- Closes the outer side of a shin housing, and keeps a sliding bar in its channel.
- Datum: the housing's midline at its top edge; distances down.
- Housing outline, half widths: 16.5 at 0, 24.5 at 22, 27 at 66; a notch to 18 from 66 to 99; 26.5 at 99, 24 at 147, 16.5 at 184.
- M3 threads in the housing: ±20 at 24, ±23 at 61.5, ±22.5 at 103.5, ±19 at 151. One M5 thread in a fixed bar, at 0 and 16.
- The sliding bar leaves at the lower end. Under full leg load, at the longest setting, it presses outward there with about 180 N.
- Outer face of the leg: knocks, rain, mud.
- 200 a year.

The hard spot is the lower end, which reaches 33 mm past the last pair of screws. There 180 N × 33 mm = 5.9 N m bends the sheet. At the screws about 40 mm of width is left between holes, so at 2 mm thickness the modulus is 27 mm³ and the stress about 220 MPa. 7075-T6 yields at about twice that, and 2 mm keeps the leg thin.

The outline follows the housing, so no edge stands out to catch, and the notches stay open at both sides. Eight 3.4 mm holes and one of 5.5 mm give the screws clearance. The cover is flat, with no countersinks or bends, so laser cutting makes it complete. It is then tumbled to take off the sharp edges, and painted.

CAD program (CadQuery, mm):

```python
"""Shin cover. Y runs up, and the housing's top edge lies at Y = -104; Z runs outward from the housing's face."""

import cadquery as cq

CLEAR = {3: 3.4, 4: 4.5, 5: 5.5, 6: 6.6, 8: 9.0}
COVER_T = 2
SHIN_SHAPE = [(16.5, -104, 2), (24.5, -126, 25), (27, -170, 1), (18, -170, 3.5), (18, -203, 3.5), (26.5, -203, 1), (24, -251, 80), (16.5, -288, 2)]
SHIN_SCREWS = [(20, -128), (23, -165.5), (22.5, -207.5), (19, -255)]
SHIN_HEAD_SCREW = (0, -120)


def outline(corners):
    """A polygon through (x, y), or (x, y, radius) where the corner is rounded."""
    points = [c[:2] for c in corners]
    shape = cq.Sketch().polygon(points + points[:1])
    for x, y, *radius in corners:
        if radius:
            corner = cq.selectors.NearestToPointSelector((x, y, 0))
            shape = shape.reset().vertices(corner).fillet(radius[0])
    return shape.reset()


def both_sides(half):
    """The mirror image of a row of points, then the row itself."""
    return [(-x, *rest) for x, *rest in reversed(half)] + list(half)


shape = SHIN_SHAPE
screws = SHIN_SCREWS
big_screws = [SHIN_HEAD_SCREW]

plate = (
    cq.Workplane("XY")
    .placeSketch(outline(both_sides(shape)))
    .extrude(COVER_T)
    .faces(">Z")
    .workplane(origin=(0, 0, COVER_T))
    .pushPoints(both_sides(screws))
    .hole(CLEAR[3])
    .pushPoints(big_screws)
    .hole(CLEAR[5])
)

result = plate
```
